Turning this screw tunes a vacuum capacitor. It stays in place while a nut climbs it 17.25 mm in 23 turns, clockwise for up. Heights are from the top of its thrust bearing.

- Nut: M6 × 0.75 right-hand, 16.5 mm long; top at -32 mm when lowest. The screw must stop it at -14.75 mm. Below it is a Ø8 bore.
- Bush: Ø8 bore, -13 to -7.5 mm, flange at the bottom.
- Bearing: Ø8 bore, 7 mm high.
- Drive head: rests on the bearing; Ø6 hole 12 mm deep, Ø3 cross pin at +7.5 mm.

End play may be 0.2 mm at most, and the screw must not lift out. The nut pulls down with up to 157 N. A hand may put 1.5 N·m into either stop; at the lower one the screw is forced upward. Allow for a 100 N side knock at +15 mm. It is greased and may reach 125 °C. Quantity: 3,000 a year.

The screw has to turn, stop the nut and stay captive, so it is one turned bar with a collar. Stainless 303 machines freely and resists rust.

The thread reaches 28 mm below the collar, which keeps over 10 mm in the nut at its lowest. The Ø13 collar stops the nut and catches under the bush. Only 1.6 mm is left for its thickness, after 0.15 mm of end play. That play holds only if the bearing is a full 7 mm high and the bush's flange a full 1 mm thick. Either may come 0.2 mm thin, which makes up to 0.55 mm, so the play is measured before the head is pinned, and brought to between 0.05 and 0.15 mm with 10 × 16 mm shim rings under the bearing, in steps of 0.1 mm. Shims can't add play, so the 13.15 mm from collar to shoulder may come 0.05 mm long but not short. A Ø7.97 journal runs through bush and bearing to a shoulder level with the bearing's top. The Ø5.97 shank ends 1 mm short in its hole, so the head seats on that shoulder.

At friction 0.15 in the thread and none at the collar, 1.5 N·m makes 1.5 / 0.0006 = 2.5 kN. The Ø4.95 thread relief then sees 130 MPa axially and 63 in shear, 170 combined, against a yield a little over 200 for annealed bar, but only about 160 at 125 °C. The knock bends it with 100 × 25 / 27 × 22.6 / 11.9 mm³ = 176 MPa. Both pass the hot yield, by up to 10%, so annealed bar won't do: the screw is turned from cold-drawn 303 with a yield of at least 400 MPa. If heat took a quarter of that, 300 MPa would be left, 1.7 times the 176. At the lower stop the collar may yield in bending. These need testing.

CAD program (OpenSCAD, mm):

```openscad
// Lead screw, upright. Zero is the collar's underside, 14.75 mm below the top of the thrust bearing.
// Turned from cold-drawn stainless 303 with a yield of at least 400 MPa.

$fn = 96;

eps = 0.01;

SLIP = 0.03;
BREAK = 0.3;  // broken edge
ENVELOPE_L = 55;
LOWER_SLEEVE_L = 12.5;
UPPER_SLEEVE_L = 24.5;
BEAD_DEPTH = 2.5;
BEAD_H = 2;
SLEEVE_SEAT = BEAD_DEPTH + BEAD_H;
GUIDE_SEAT = 11.5;
CAP_L = 9;
CAP_LAP = 2.5;
GUIDE_HEAD_H = 12.5;
GUIDE_FLANGE_T = 2.5;
// ISO M6 x 0.75
SCREW_D = 6;
SCREW_PITCH = 0.75;
SCREW_L = 28;
TURNS = 23;
STROKE = TURNS * SCREW_PITCH;
COLLAR_D = 13;
END_FLOAT = 0.15;  // the most that is left once the bearing is shimmed
SHANK_D = 6;
SHANK_L = 11;
CENTRE_D = 2;
NUT_FLANGE_T = 2.5;
HOUSING_L = 44.5;
HOUSING_DECK = 5;
BUSH_WALL = 1;
PIN_D = 3;
PIN_Z = 7.5;
BEARING_BORE = 8;
BEARING_H = 7;
LOWER_FACE_Z = CAP_L - CAP_LAP;
ENVELOPE_Z = LOWER_FACE_Z + SLEEVE_SEAT + LOWER_SLEEVE_L;
ENVELOPE_TOP = ENVELOPE_Z + ENVELOPE_L;
UPPER_FACE_Z = ENVELOPE_TOP + UPPER_SLEEVE_L + SLEEVE_SEAT;
GUIDE_Z = UPPER_FACE_Z - GUIDE_SEAT;
HOUSING_Z = GUIDE_Z + GUIDE_FLANGE_T;
NUT_Z = GUIDE_Z + GUIDE_HEAD_H;
COLLAR_Z = NUT_Z + NUT_FLANGE_T + STROKE;
HEAD_Z = HOUSING_Z + HOUSING_L;
BEARING_Z = HEAD_Z - BEARING_H;
HEAD_RISE = HEAD_Z - COLLAR_Z;
BUSH_Z = BEARING_Z - HOUSING_DECK;
COLLAR_T = BUSH_Z - BUSH_WALL - END_FLOAT - COLLAR_Z;

// Diameter and width of the groove in which an outside thread ends.
function relief(d, pitch) = [d - 1.4 * pitch, 2 * pitch];

// The chamfer with which an outside thread starts.
function lead_in(pitch) = 0.7 * pitch;

neck = relief(SCREW_D, SCREW_PITCH);
neck_r = neck[0] / 2;
neck_w = neck[1];
top = HEAD_RISE + SHANK_L;

module turned_screw() {
    lead = lead_in(SCREW_PITCH);
    shoulder_r = (BEARING_BORE - SLIP) / 2;
    shank_r = (SHANK_D - SLIP) / 2;

    rotate_extrude()
        polygon([
            // centre in the lower end
            [0, CENTRE_D / 2 - SCREW_L],
            [CENTRE_D / 2, -SCREW_L],
            // thread
            [SCREW_D / 2 - lead, -SCREW_L],
            [SCREW_D / 2, -SCREW_L + lead],
            [SCREW_D / 2, -neck_w],
            [neck_r, -neck_w],
            [neck_r, 0],
            // collar
            [COLLAR_D / 2, 0],
            [COLLAR_D / 2, COLLAR_T],
            // the head sits on this shoulder, which sets the end float
            [shoulder_r, COLLAR_T],
            [shoulder_r, HEAD_RISE - BREAK],
            [shoulder_r - BREAK, HEAD_RISE],
            // shank
            [shank_r, HEAD_RISE],
            [shank_r, top - BREAK],
            [shank_r - BREAK, top],
            [0, top]
        ]);
}

// Right through that outside diameter, along X.
module cross_hole(d, z, outside) {
    translate([0, 0, z])
        rotate([0, 90, 0])
            cylinder(d = d, h = outside + 2 * eps, center = true);
}

difference() {
    turned_screw();
    cross_hole(PIN_D, HEAD_RISE + PIN_Z, SHANK_D);
}
```
